This part closes the top of a trailer jack's outer tube and takes the lifting screw's thrust. Heights are from its underside.
- Tube: 44 mm bore, 2 mm wall. Its edge will be rolled in over the part, with a 2 mm inside radius, leaving a 37 mm opening, and the two are then joined for good.
- Below: a thrust bearing washer, 26 mm outside and 13 mm bore, pushes up on the underside with up to 3.1 kN.
- Through the middle: a 12 mm turning journal, which must not be guided here.
- Above: a turning steel washer, 37 mm across with a 13 mm hole, its lower face at 8 mm. It needs 1 mm of end play, and comes to rest on this part when the leg hangs, with under 60 N plus jolts. When the leg is wound up hard against the tube for towing, the screw pulls the washer down on this part with about 4 kN (150 N on the 90 mm crank).
- Outdoors in rain and salt; no water may stand round the hole.
- 50,000 a year.

The thrust goes up into the rolled lip, so the part is a 4 mm disc, 43.7 mm across, which drops into the 44 mm bore. Its upper edge has the lip's own 2 mm radius and backs it. Shear round the crown's edge, where the part thins to 4 mm, is only 3,100 / (π x 30 x 4) = 8.2 MPa.

A crown, 30 mm across, rises to 7 mm. That leaves the washer its 1 mm of play and stands 1 mm above the 2 mm lip. The weld fills the groove between crown and lip, so rain runs off outward. It also holds the part against the screw's downward pull, with a shear of 4,000 / (π x 30 x 2) = 21 MPa round the crown. The 13 mm hole gives the journal 0.5 mm a side.

C10C wire suits both cold forming and welding. The blank is upset, formed and pierced, then tumbled. Zinc goes on after welding, together with the tube.

The model, in CadQuery:

```python
"""Top cap. The weld fills the groove between lip and crown, so rain runs off outward. The crown bears the top washer."""

import cadquery as cq

OUTER_D = 48
LIP_R = 4
OUTER_WALL = 2
OUTER_BORE = OUTER_D - 2 * OUTER_WALL
CAP_D, CAP_T, CAP_HOLE = OUTER_BORE - 0.3, 4, 13  # the hole clears the 12 mm journal, which isn't guided here
CROWN_D, CROWN_H = 30, OUTER_WALL + 1  # the cap's middle stands above the lip

result = (
    cq.Workplane("XY")
    .circle(CAP_D / 2)
    .extrude(CAP_T)
    .faces(">Z")
    .edges()
    .fillet(LIP_R - OUTER_WALL)
    .faces(">Z")
    .workplane()
    .circle(CROWN_D / 2)
    .extrude(CROWN_H)
    .faces(">Z")
    .workplane()
    .hole(CAP_HOLE)
)
```
